- A robot's motor block is lowered into its hull through a slot in the side wall. This part closes the slot afterwards, so that the pump doesn't draw water past the filter.
- Datum: X forward from the rear axle, Z up from the pool floor. It lies on the wall's flat outer face.
- Slot: centred on X 17.7, 21.4 wide at its round foot (Z 70), 25 wide at the top, open above.
- An 8 mm shaft turns at (17.7, 80.7).
- Two 3.5 mm screws with heads 2.9 high, at (58.8, 141.0) and (−2.0, 82.6), hold the block through the wall.
- A pinion of 40 mm diameter turns on that shaft, 4.3 mm off the wall.
- A 9 mm cable, with its plug already fitted, crosses the slot at Z 212.
- The upper body goes on later. Its tongue fills the slot between X 10 and X 30, from Z 216.6 up.
- Bosses of 9.4 mm stand at (40, 156), (−20, 66) and (−12, 172).
- Pool water; 30,000 a year.

Thickness is settled first. The pinion runs over one screw's head, and 4.3 − 2.9 leaves 1.4 mm for the sheet and its clearance. I take 0.8 mm, which leaves 0.6 mm free.

A flat piece this thin needs no mould, so it is die cut from polypropylene sheet, which pool water doesn't attack. The block's own screws hold it, through 3.9 mm holes, so it adds no fasteners.

The strip is 33 mm wide over most of its height and overlaps the slot by 4 to 6 mm on each side. It widens at the foot to reach the lower screw, and an arm runs out to the upper one. Both pass clear of the bosses. The shaft has a 9 mm hole, which leaves half a millimetre all round.

The cable's plug couldn't pass a close hole. So the cable lies in a notch 11 mm wide, open at the top, with a round floor at Z 207.4. Above the cable, the upper body's tongue closes the notch. Beside it, up to 1 mm stays open on each side, and up to 2.7 mm in the two corners under the tongue. That is at most 29 mm² in all, and a little unfiltered water gets in there.

CAD program (CadQuery, mm):

```python
"""Right baffle, drawn flat: x is the brief's X, y is its Z, and z runs outward from the wall's face."""

import math
import cadquery as cq

WHEEL_R = 103
REAR_AXLE = (0, WHEEL_R)
SCREW = 3.5
MODULE = 2
RING_TEETH, PINION_TEETH, GEAR_TEETH = 90, 18, 34
SHAFT_D = 8


def polar(radius, degrees, centre=(0, 0)):
    return centre[0] + radius * math.cos(math.radians(degrees)), centre[1] + radius * math.sin(math.radians(degrees))


def between(points, x):
    """The height at x of the broken line through points."""
    points = sorted(p[:2] for p in points)
    (x0, z0), (x1, z1) = next(((a, b) for a, b in zip(points, points[1:]) if x <= b[0]), points[-2:])
    return z0 + (z1 - z0) * (x - x0) / (x1 - x0)


def prism(corners, thickness):
    """A plate through corners (x, y, radius)."""
    body = cq.Workplane("XY").polyline([c[:2] for c in corners]).close().extrude(thickness)
    for x, y, radius in corners:
        body = body.edges(cq.selectors.NearestToPointSelector((x, y, thickness / 2))).fillet(radius)
    return body


CABLE_D = 9
OUTLET, PUMP_TILT = (-78, 198), 30  # centre of the jet on the tail, and its rise
PUMP = cq.Plane(
    origin=(OUTLET[0], 0, OUTLET[1]),
    xDir=(math.sin(math.radians(PUMP_TILT)), 0, math.cos(math.radians(PUMP_TILT))),
    normal=(math.cos(math.radians(PUMP_TILT)), 0, -math.sin(math.radians(PUMP_TILT))),
)
RING_OFFSET = MODULE * (RING_TEETH - PINION_TEETH) / 2
SHAFT_ANGLE = 15
MOTOR_ANGLE = 184
REAR_SHAFT = polar(RING_OFFSET, -SHAFT_ANGLE, REAR_AXLE)
DRIVE_MOTOR = polar(MODULE * (GEAR_TEETH + PINION_TEETH) / 2, MOTOR_ANGLE, REAR_SHAFT)
BLOCK_SCREWS = [(19, 147), (-62, 123.5)]  # in the pump's frame
BAFFLE = [(-8, 66, 4), (34, 66, 4), (34, 133, 4), (65, 133, 4), (65, 148, 4), (34, 148, 3), (34, 231.5, 3), (1, 234, 3), (1, 100, 8), (-8, 91, 6)]  # closes the slot in which the motor block slides in
BAFFLE_T, CABLE_NOTCH = 0.8, (CABLE_D + 2, 212)  # width of the open notch in the right one, and the height of the cable in it


def block_screws():
    return [(p.x, p.z) for p in (PUMP.toWorldCoords((n, 0, s)) for n, s in BLOCK_SCREWS)]


def notched_baffle():
    (wide, z), x, top = CABLE_NOTCH, DRIVE_MOTOR[0], BAFFLE[6:8]
    rear, front, low = x - wide / 2, x + wide / 2, z - CABLE_D / 2 - 0.1
    return [*BAFFLE[:7], (front, between(top, front), 1), (front, low, CABLE_D / 2), (rear, low, CABLE_D / 2), (rear, between(top, rear), 1), *BAFFLE[7:]]


def make_right_baffle():
    return (
        prism(notched_baffle(), BAFFLE_T)
        .faces(">Z").workplane(origin=(0, 0, 0))
        .pushPoints([DRIVE_MOTOR]).hole(SHAFT_D + 1)
        .faces(">Z").workplane(origin=(0, 0, 0))
        .pushPoints(block_screws()).hole(SCREW + 0.4)
    )


result = make_right_baffle()
```
